Two of these form the fork at the outer end of a manipulator's arm. Datum: the fork's pin, x outward along the arm, z up, in mm.

The arm is a box tube 100 wide and 200 high, from z = -50 to 150, and ends at x = -88. The cheeks are welded flat on its sides. The pin's shoulder and its cap are 45 across where they sit in the cheeks.

Between them hangs an elbow head that stays upright while the arm swings 32 degrees either way. Its hub, 114 across, stands 195 ahead of the pin, and is wider than the gap between the cheeks. A hose clip is screwed on at (120, 38) with M4.

With the forearm square to the arm, one cheek is pushed up and the other down, by up to 37 kN with the load's own weight. Indoors; 80 a year.

The 37 kN acts in the cheek's own plane, where plate is strongest. I use 9.5 mm S355, laser-cut. The pin holes are bored in line once the fork is welded, because two separately cut holes would not line up.

The 45 mm hole bears 37,000 / (45 × 9.53) = 86 MPa. At the tube's mouth the cheek is the full 200 mm high, so 37 kN at 88 mm gives 3.26 × 10⁶ / 63,500 = 51 MPa.

The lower part runs back to x = -200 and overlaps the tube by 112 mm, for a long weld. The upper part overlaps by only 12 mm.

The nose is set by the hub. At the cheek's inner face the hub begins about 168 mm from the pin. The rounded nose stays within 161 mm, so it swings past with some 7 mm to spare and still has room for the clip's hole.

CAD program (CadQuery, mm):

```python
"""Tip cheek, drawn lying flat: x runs outward along the arm, y is the brief's z (up), and z runs through the plate's thickness."""

import cadquery as cq

PLATE_10 = 9.53
LEAD_IN = 0.5  # chamfer at the mouth of a pin hole or seat
BEAM_HIGH = 200
BEAM_UNDER = 50
BEAM_TOP = BEAM_HIGH - BEAM_UNDER
TIP_CHEEK_OUTLINE = [(-200, -BEAM_UNDER, 3), (156, -BEAM_UNDER, 10), (150, 45, 110), (42, BEAM_TOP, 40), (-100, BEAM_TOP, 5), (-100, 2, 20)]
PIVOT_HOLE = 45
CHEEK_CLIP = (120, 38)


def plate(points, thick):
    """A plate through corners (x, y, radius)."""
    body = cq.Workplane("XY").polyline([p[:2] for p in points]).close().extrude(thick)
    for x, y, radius in points:
        if radius:
            body = body.edges(cq.selectors.NearestToPointSelector((x, y, thick / 2))).fillet(radius)
    return body


def make_tip_cheek():
    return (
        plate(TIP_CHEEK_OUTLINE, PLATE_10)
        .faces(">Z")
        .workplane(origin=(0, 0, PLATE_10))
        .cskHole(PIVOT_HOLE, PIVOT_HOLE + 2 * LEAD_IN, 90)
        .pushPoints([CHEEK_CLIP])
        .hole(4)
    )


result = make_tip_cheek()
```
